Two of these rods tie together the plates of a spring cage in a prosthetic knee and guide its springs. Datum: the lower plate's upper face.

- The lower plate is 4 mm thick, with a 5.2 mm hole. Below it goes an M5 lock nut 6.2 mm high.
- The upper plate begins at 60 mm and is 7 mm thick round its 5.2 mm hole. On it stands a push rod with an M5 thread 9 mm deep.
- Between the plates, spring guides with 7.6 mm bores slide over the rod from both ends.
- A carriage with an 8 mm hole lies at 24 to 36 mm and moves 1.9 mm each way. It must not touch the rod.
- Load: 2.1 kN in tension, repeated.
- The upper joint is tightened before the lower guide and plate go on.
- Damp air. 200 a year.

All sizes lie round one axis, so the rod is turned. Stainless 420 gives the threads strength and needs only passivating against damp. At 2.1 kN the M5 stud, with 14.2 mm², sees 148 MPa.

The body is 60 mm long, because its two shoulders set the distance between the plates. At 7.5 mm it fits the guides' 7.6 mm bores closely and clears the carriage by 0.25 mm all round. The shoulders are still wide enough to bear on the plates round their 5.2 mm holes.

The lower stud is 11 mm long: 4 for the plate, 6.2 for the nut, and a little over. The upper one is 14 mm: 7 for the plate and 7 in the push rod, which leaves 2 mm free at the bottom of the thread.

Two flats, 6 mm across and 5 mm long, take a spanner at the lower end. That end is still bare when the upper joint is tightened, and the guide covers the flats later.

The part in CadQuery (millimetres):

```python
"""Spring rod."""

import cadquery as cq

STUD_D = 5
STUD_L = 11
LONG_STUD_L = 14
SPRING_ROD_FLATS = 6
FLATS_L = 5
SPRING_ROD_D = 7.5
STUD_CHAMFER = 0.6
SPRING_L = 23
SPRING_GUIDE_T = 1
CARRIAGE_T = 12
SIDES = (1, -1)
SPRING_ROOM = SPRING_L + SPRING_GUIDE_T
SPRING_ROD_L = 2 * SPRING_ROOM + CARRIAGE_T


def stud_profile(shoulder, way, length):
    """An M5 stud from its shoulder to its chamfered tip, as radius and height."""
    tip = shoulder + way * length
    return [(STUD_D / 2, shoulder), (STUD_D / 2, tip - way * STUD_CHAMFER), (STUD_D / 2 - STUD_CHAMFER, tip), (0, tip)]


def spanner_flats(across, z):
    """What two flats take off a rod, from z up."""
    return (
        cq.Workplane("XY", origin=(0, 0, z))
        .pushPoints([(side * across, 0) for side in SIDES])
        .box(across, 2 * across, FLATS_L, centered=(True, True, False))
    )


result = (
    cq.Workplane("XZ")
    .polyline([
        *stud_profile(0, -1, STUD_L)[::-1],
        (SPRING_ROD_D / 2, 0),
        (SPRING_ROD_D / 2, SPRING_ROD_L),
        *stud_profile(SPRING_ROD_L, 1, LONG_STUD_L),
    ])
    .close()
    .revolve(360, (0, 0), (0, 1))
    .cut(spanner_flats(SPRING_ROD_FLATS, FLATS_L))
)
```
